- Drives a servo's output gear and turns freely on a fixed pin.
- Datum: z = 0 at the thrust shim that it stands on (4 mm outside).
- Pin: hardened steel, 3 mm, 0 to 2 µm under size.
- Output gear: 42 teeth, module 0.4, shift -0.4, 11.4 mm away, z 0.1 to 4.6.
- It carries a 3 mm wide driven wheel, which must lie above z 4.9. The wheel's splined hole is 6.5 mm across the grooves and follows this pinion's tooth form.
- A fixed bush face at z 8.05 limits it upward.
- At stall: 350 N on the teeth, and about 500 N on the pin with the wheel's force added. Up to 350 rpm.
- Play on the pin shows directly at the output, so keep it small.
- Yearly need: 1,500.

One row of teeth does two jobs here. The 15 teeth run the whole 7.95 mm length. The lower 4.95 mm meshes with the output gear and covers its full 4.5 mm width. The top 3 mm is turned down to 6.48 mm and becomes the spline for the wheel, with a shoulder to seat it and a chamfer to lead it on.

The part is 16MnCr5, turned, reamed, hobbed and case-hardened. The bore is ground last, to 3.01 mm, so hardening can't spoil its fit; it leaves about 0.01 mm on the pin. No bush is needed: 500 N over 3 × 7.75 mm is 22 MPa, steel on steel in grease at low speed.

Between bore and tooth roots 1.15 mm of steel remains. The length leaves 0.1 mm below the upper bush, and both ends of the bore have a 0.1 mm chamfer.

The part in CadQuery (millimetres):

```python
"""Third pinion."""

import math
import cadquery as cq

EDGE = 0.2
Z_RECESS = 24
PRESSURE_ANGLE = 20
MODULE, TEETH, SHIFT, THINNING = 0.4, 15, 0.4, 0.02
GEAR_GAP = 0.35
GEAR_EDGE = 0.1
GEAR_BORE = 3.01
BUSH_PROUD = 0.3
SHIM = 0.2
WHEEL_1_WIDTH, WHEEL_2_WIDTH, WHEEL_3_WIDTH, OUTPUT_WIDTH = 1.2, 1.4, 3, 4.5
Z_GEAR_1 = Z_RECESS + BUSH_PROUD
Z_WHEEL_2 = Z_GEAR_1 + WHEEL_1_WIDTH + GEAR_GAP
Z_SHIM = Z_WHEEL_2 + WHEEL_2_WIDTH + 0.1
Z_GEAR_3 = Z_SHIM + SHIM
Z_OUTPUT_WHEEL = Z_GEAR_3 + 0.1
Z_WHEEL_3 = Z_OUTPUT_WHEEL + OUTPUT_WIDTH + GEAR_GAP
Z_GEAR_TOP = Z_WHEEL_3 + WHEEL_3_WIDTH
HUB_3_SPLINE = 6.5
SPLINE_PLAY = 0.02
PINION_3_LENGTH = Z_GEAR_TOP - Z_GEAR_3

tip_d = MODULE * (TEETH + 2 + 2 * SHIFT)
root_d = MODULE * (TEETH - 2.5 + 2 * SHIFT)


def half_tooth(radius):
    """Half the angle of an involute tooth at a radius."""
    alpha, pitch_r = math.radians(PRESSURE_ANGLE), MODULE * TEETH / 2
    thickness = MODULE * (math.pi / 2 + 2 * SHIFT * math.tan(alpha)) - THINNING
    involute = lambda a: math.tan(a) - a
    return thickness / (2 * pitch_r) + involute(alpha) - involute(math.acos(min(1, pitch_r * math.cos(alpha) / radius)))


def teeth_outline():
    """A spur gear's section with a tooth on +X and rounded roots."""
    tip, root = tip_d / 2, root_d / 2
    base = MODULE * TEETH / 2 * math.cos(math.radians(PRESSURE_ANGLE))
    foot = max(base, root + 0.55 * MODULE)
    mid, pitch = foot + 0.4 * (tip - foot), 2 * math.pi / TEETH
    polar = lambda r, a: (r * math.cos(a), r * math.sin(a))
    half = half_tooth
    outline = cq.Workplane("XY").moveTo(*polar(foot, -half(foot)))
    for middle in (k * pitch for k in range(TEETH)):
        outline = (
            outline
            .threePointArc(polar(mid, middle - half(mid)), polar(tip, middle - half(tip)))
            .threePointArc(polar(tip, middle), polar(tip, middle + half(tip)))
            .threePointArc(polar(mid, middle + half(mid)), polar(foot, middle + half(foot)))
            .threePointArc(polar(root, middle + pitch / 2), polar(foot, middle + pitch - half(foot)))
        )
    return outline.close()


def stub_profile(seat):
    """Diameter and distance from the pinion's end of each corner of its turned-down teeth."""
    d = HUB_3_SPLINE - SPLINE_PLAY
    return [(d - 2 * EDGE, 0), (d, EDGE), (d, seat)]


length = PINION_3_LENGTH
seat = WHEEL_3_WIDTH

waste = [*stub_profile(seat), (2 * tip_d, seat), (2 * tip_d, 0)]
turned = (
    cq.Workplane("XZ")
    .polyline([(d / 2, length - z) for d, z in waste])
    .close()
    .revolve(360, (0, 0, 0), (0, 1, 0))
)

result = (
    teeth_outline()
    .extrude(length)
    .cut(turned)
    .faces("<Z")
    .workplane(origin=(0, 0, 0))
    .hole(GEAR_BORE)
    .edges("%CIRCLE")
    .filter(lambda e: abs(e.Length() - math.pi * GEAR_BORE) < 1e-4)
    .chamfer(GEAR_EDGE)
)
```
